- Job: winds the slack out of a robot's drive cable by turning a sleeve round a toothed shaft, then holds the setting.
- Datum: the toothed shaft's axis. The shaft has 17 teeth, module 0.5, profile shift +0.5, 10.0 mm over the tips and 7.75 mm at the roots.
- The worm lies in a blind 6.1 mm hole in the sleeve, square to the shaft and 7.0 mm from its axis. The hole's floor is 3.9 mm past the shaft's centre plane, and its mouth 10.8 mm on the other side.
- Load: the cable puts 1.05 N m on the sleeve, about 250 N along the worm toward the hole's floor. The drive's own torque is clamped elsewhere.
- It is turned by hand from the hole's mouth and must not run back.
- 32 a year.

The worm has to fit a 6.1 mm hole and lock itself, so I make it 6 mm across with a single-start thread. The lead is π × 0.5 = 1.57 mm, an angle of about 5° to 6°. Dry steel on steel has a friction angle of about 8°, so the cable cannot turn it back.

The thread is 1.125 mm deep. At 7.0 mm between axes its crest clears the shaft's roots by 0.125 mm. A length of 8 mm spans the shaft evenly, about 4 mm each side of centre, and leaves the worm well inside the hole. The cable's pull seats its flat nose on the floor, so nothing else has to retain it.

A 2 mm hexagon runs right through for the key. Its corners leave 0.7 mm of metal under the thread, which is why I use heat-treated 42CrMo4. It is turned and threaded from bar, broached and blackened.

CAD program (build123d, mm):

```python
"""Tension worm, drawn on its own axis, not the shaft's. z = 0 is the nose, which lies on the hole's floor; z points to the hole's mouth."""

import math
from build123d import *

JOURNAL = 10
WRIST_JOURNAL = 6
TENSION_TEETH = {JOURNAL: (0.5, 17, 0.5), WRIST_JOURNAL: (0.4, 13, 0)}  # on each journal: module, teeth, shift
TENSION_WORMS = {JOURNAL: 6, WRIST_JOURNAL: 5.6}
TENSION_L = 8
TENSION_KEY = 2
HERE = Location()
STANDING = (Align.CENTER, Align.CENTER, Align.MIN)


def rod(place, d, length, mode=Mode.ADD):
    with Locations(place):
        Cylinder(d / 2, length, align=STANDING, mode=mode)


def worm_thread(journal):
    """A tension worm's diameter and lead, its groove's depth, and the width of the groove's floor."""
    module = TENSION_TEETH[journal][0]
    return TENSION_WORMS[journal], math.pi * module, 2.25 * module, module


journal = JOURNAL

d, lead, depth, floor = worm_thread(journal)
r, flare = d / 2, math.tan(math.radians(20)) * (depth + 0.2)
section = [(r - depth, floor / 2), (r + 0.2, floor / 2 + flare)]
groove = Face(Wire.make_polygon([(x, 0, z) for x, z in (*section, *((x, -z) for x, z in section[::-1]))]))
one_turn = Solid.sweep(groove, Wire(Edge.make_helix(lead, lead, r)), is_frenet=True)
with BuildPart() as worm:
    rod(HERE, d, TENSION_L)
    for k in range(-1, math.ceil(TENSION_L / lead) + 1):
        add(Pos(0, 0, k * lead) * one_turn, mode=Mode.SUBTRACT)
    with BuildSketch():
        RegularPolygon(TENSION_KEY / 2, 6, major_radius=False)
    extrude(amount=TENSION_L, mode=Mode.SUBTRACT)

result = worm.part
```
